The back of a robot's head. The depot lifts the head out, then takes this off. 10,000 a year.

Datum: the centre of the 182 mm ball; the head looks along −y. The front shell ends at y 0, where a tongue of 88.6 mm radius stands out to the rear in the upper half. Side caps begin 65 mm to each side. The head's frame has four seats at (±53, −2.5, ±39), each with a 2.35 mm hole along y.

The neck, 37 mm thick, leaves the ball 38° behind straight down. As the head nods it swings 18° either way from there. Its 20 mm stem is in place when your part goes on from behind. At the back the body's collar hides whatever lies lower than 16 mm below the centre; an opening must not show above that.

Expect knocks of 30 N.

The neck decides this part. An opening closed all round couldn't pass over it, so the shell has a U-shaped slot that is open at its lower front edge. The slot is 44 mm wide, which leaves over 3 mm on each side of the neck. It ends 29 mm below the centre: high enough for the full nod, and still behind the collar.

The rest is a 2 mm half ball in ABS, which takes knocks and comes out of the mould straight to the rear. Its sides lean in by 0.6° for that.

Four wells, 6.2 mm wide, lead down to the frame's seats. Their floors are 2.5 mm thick, with 3.3 mm holes. So the screws clamp the shell on solid seats, and a screwdriver reaches them straight from behind.

The inside radius of 89 mm slides over the front shell's tongue, which keeps the seam in line.

The model, in build123d:

```python
"""Rear shell."""

import math
from build123d import *

Y = Vector(0, 1, 0)
Z = Vector(0, 0, 1)
SIDES = (1, -1)
DRAFT = 1
FINE_DRAFT = 0.6
CLEAR = 3.3
WALL = 2.5
HEAD_R = 91
HEAD_WALL = 2
HEAD_HALF = 65
LUG_Y = -5
REAR_SCREWS = [(side * 53, z) for z in (39, -39) for side in SIDES]
NECK_SLOT = (44, -29)  # width and upper end


def tan(angle):
    return math.tan(math.radians(angle))


def rod(at, way, d, length, draft=0):
    """A round bar that starts with diameter d and widens by its draft."""
    plane = Plane(origin=at, z_dir=way)
    return Solid.make_cone(d / 2, d / 2 + length * tan(draft), length, plane) if draft else Solid.make_cylinder(d / 2, length, plane)


def ball(radius):
    return Rot(90, 0, 0) * Solid.make_sphere(radius, Plane.YZ)


def cut(*solids):
    add(list(solids), mode=Mode.SUBTRACT)


def both_sides(half):
    return [*half, *[(-x, y) for x, y in reversed(half)]]


def along_gaze(section):
    """A section in x and y, drawn from the chin to the crown."""
    return Solid.extrude(Face(Wire.make_polygon([(x, y, -100) for x, y in both_sides(section)])), Z * 200)


def head_slice(way):
    """The front or the rear half of the head, between the side caps."""
    return along_gaze([(HEAD_HALF, 0), (HEAD_HALF - 100 * tan(FINE_DRAFT), 100 * way)])


def neck_slot(grow=0):
    wide, top = NECK_SLOT
    with BuildPart() as slot:
        with BuildSketch(Plane.XZ.offset(1)):
            with Locations((0, top - 50)):
                SlotOverall(100 + 2 * grow, wide + 2 * grow, rotation=90)
        extrude(amount=-95, taper=-DRAFT)
    return slot.part


def rear_wells(grow=0):
    return [rod((x, LUG_Y + 2 * WALL - 1.25 * grow, z), Y, 6.2 + 2 * grow, 75, FINE_DRAFT) for x, z in REAR_SCREWS]


with BuildPart() as shell:
    add(ball(HEAD_R) & head_slice(1))
    cut(ball(HEAD_R - HEAD_WALL), neck_slot())
    add([well & ball(HEAD_R - 1) for well in rear_wells(2)])
    cut(*rear_wells(), *[rod((x, LUG_Y, z), Y, CLEAR, 6) for x, z in REAR_SCREWS])

result = shell.part
```
